Four circuits in a power module feed one output terminal, 1200 A in all. This conductor is fitted last, beside two DC bars. Origin: middle of the base's underside; mm.

- Circuits centred at y = ±20.25, ±60.75. Landings at z = 4.18: x = -13 to -1, from 19 to 12.5 ahead of each centre; 300 A each, joined from above.
- The DC plates' left edge is x = -4.6; from y = 49 back they widen, to x = -11 at y = 55.
- DC feet cross below, up to z = 6.18, at y = -48.15 to -42.15, -7.65 to -1.65 and 32.85 to 38.85; their risers end at x = -9.2. Keep 1.5 clear.
- Cover: ceiling z = 19.8, raised to z = 25.2 behind y = -30.2 for x = -14.5 to -9; the way out is at x = -12, through a sleeve that starts at z = 25.2.
- Two M8 screws at 0 / -17.5 and 0 / 0.5, face z = 36.8; nuts enter from above after the cover.
- Pull 100 N upward; heat must not strain the joints.
- 50,000 a year.

Only a narrow lane is left beside the DC plates, so the bar stands on edge: 2 mm copper at x = -12, 1.8 mm from the DC risers. Its web runs from z = 8, clear of the feet below, to 19.4, just under the ceiling.

A web on edge is stiff and would load the joints as it warms. Slits of 1.8 mm part the legs from it. The outer legs run free up to z = 14.5; the inner two hang on arms from a 9 mm stem. The price is 18 mm² in the stem, 33 A/mm² at 600 A.

The feet turn toward the middle, 6 mm wide, with 4 mm of flat open from above.

The neck is 36 mm wide for both screws. Shoulders below the sleeve, 3.4 mm each side, take an upward pull. The tab folds over its nuts last. The bar comes from a progressive die and is nickel plated.

CAD program (build123d, mm):

```python
"""Output bar."""

from math import copysign, radians
from build123d import *

BASE_T = 3
CASE_W = 89
CASE_L = 172
DECK_Z = 22
WALL = 2.2
CEILING_Z = DECK_Z - WALL
RIDGE_Z = 34.8
RIDGE_WALL = 1.5
CUT_Z = 26.7
SLEEVE_Z = CUT_Z - RIDGE_WALL
BAR_T, BAR_R, TAB_Z, TAB_TIP, TAB_MARGIN, TAB_HOLE, CORNER_R = 2, 1.6, 36.8, 10, 9, 8.8, 0.8
BEND_R = BAR_R + BAR_T / 2
OUTPUT_X = -12
OUTPUT_YS = [-17.5, 0.5]
SUBSTRATE_PITCH = 40.5
SUBSTRATES = 4
SUBSTRATE_YS = [SUBSTRATE_PITCH * (n - (SUBSTRATES - 1) / 2) for n in range(SUBSTRATES)]
SOLDER_T = 0.2
COPPER_T = 0.3
CERAMIC_T = 0.38
BACK_Z = BASE_T + SOLDER_T
CERAMIC_Z = BACK_Z + COPPER_T
TRACK_Z = CERAMIC_Z + CERAMIC_T
CHIP_Z = TRACK_Z + COPPER_T
FOOT_W = 6
FOOT_Y = 18.6
WELD_L = 4
OUTPUT_LEGS = [(y - FOOT_Y, y - FOOT_Y + FOOT_W) for y in SUBSTRATE_YS]
FOOT_Z = CHIP_Z + BAR_T / 2
OUTPUT_TOE_X = OUTPUT_X + BEND_R + WELD_L
WEB_Z, ARM_H, SLIT, STEM_W, WEB_TOP_Z, SHOULDER = 8, 4.7, 1.8, 9, CEILING_Z - 0.4, 3.4


def span(ys, margin):
    """From a margin before the first place to a margin past the last."""
    return ys[0] - margin, ys[-1] + margin


def bent_strip(path, width, thickness=BAR_T, radius=BAR_R):
    """Strip bent along a middle line of (x, z)."""
    with BuildPart() as strip:
        with BuildSketch(Plane.XZ):
            with BuildLine():
                FilletPolyline(path, radius=radius + thickness / 2)
            trace(line_width=thickness)
        extrude(amount=width / 2, both=True)
    return strip.part


def upright_z(x):
    """The height of a tab's tip before it is folded."""
    return TAB_Z - BAR_T / 2 + (radians(90) - 2) * BEND_R + abs(x) + TAB_TIP


def output_outline():
    """The output bar from the side, as (y, z): long outer legs, inner legs on arms, and shoulders under the cover's sleeve."""
    (a0, b0), (a1, b1), (a2, b2), (a3, b3) = OUTPUT_LEGS
    (near, far), (front, back) = span(OUTPUT_YS, TAB_MARGIN), span(OUTPUT_YS, TAB_MARGIN + SHOULDER)
    stem, low, high, top = span([(b1 + a2) / 2], STEM_W / 2), WEB_Z + ARM_H, WEB_Z + ARM_H + SLIT, upright_z(OUTPUT_X)

    def web(start, end):
        return [(start + SLIT, high), (start + SLIT, WEB_Z), (end - SLIT, WEB_Z), (end - SLIT, high)]

    return [(a0, CHIP_Z), (b0, CHIP_Z), (b0, high), *web(b0, a1), (stem[0], high), (stem[0], low), (a1, low),
            (a1, CHIP_Z), (b1, CHIP_Z), (b1, WEB_Z), (a2, WEB_Z), (a2, CHIP_Z), (b2, CHIP_Z),
            (b2, low), (stem[1], low), (stem[1], high), *web(b2, a3), (a3, high), (a3, CHIP_Z), (b3, CHIP_Z),
            (b3, WEB_TOP_Z), (back, WEB_TOP_Z), (back, SLEEVE_Z), (far, SLEEVE_Z), (far, top),
            (near, top), (near, SLEEVE_Z), (front, SLEEVE_Z), (front, WEB_TOP_Z), (a0, WEB_TOP_Z)]


folded = True
x = OUTPUT_X
ys = OUTPUT_YS
start = [(OUTPUT_TOE_X, FOOT_Z), (OUTPUT_X, FOOT_Z)]
outline = output_outline()
folded = folded

high = TAB_Z - BAR_T / 2
tip = (-copysign(TAB_TIP, x), high) if folded else (x, upright_z(x))
with BuildPart() as upright:
    add(bent_strip(start + [(x, high)] * folded + [tip], CASE_L))
    with BuildSketch(Plane.YZ) as side:
        Polygon(*outline, align=None)
        fillet(side.vertices().filter_by_position(Axis.Y, WEB_Z, RIDGE_Z), CORNER_R)
    extrude(amount=CASE_W / 2, both=True, mode=Mode.INTERSECT)
    ends = [Vector(tip[0], y, tip[1]) for y in span(ys, TAB_MARGIN)]
    fillet([upright.edges().sort_by_distance(end)[0] for end in ends], CORNER_R)
    with BuildSketch(Plane.XY.offset(high) if folded else Plane.YZ.offset(x)):
        with Locations([(0, y) if folded else (y, tip[1] - TAB_TIP) for y in ys]):
            Circle(TAB_HOLE / 2)
    extrude(amount=BAR_T, both=True, mode=Mode.SUBTRACT)

result = upright.part
```
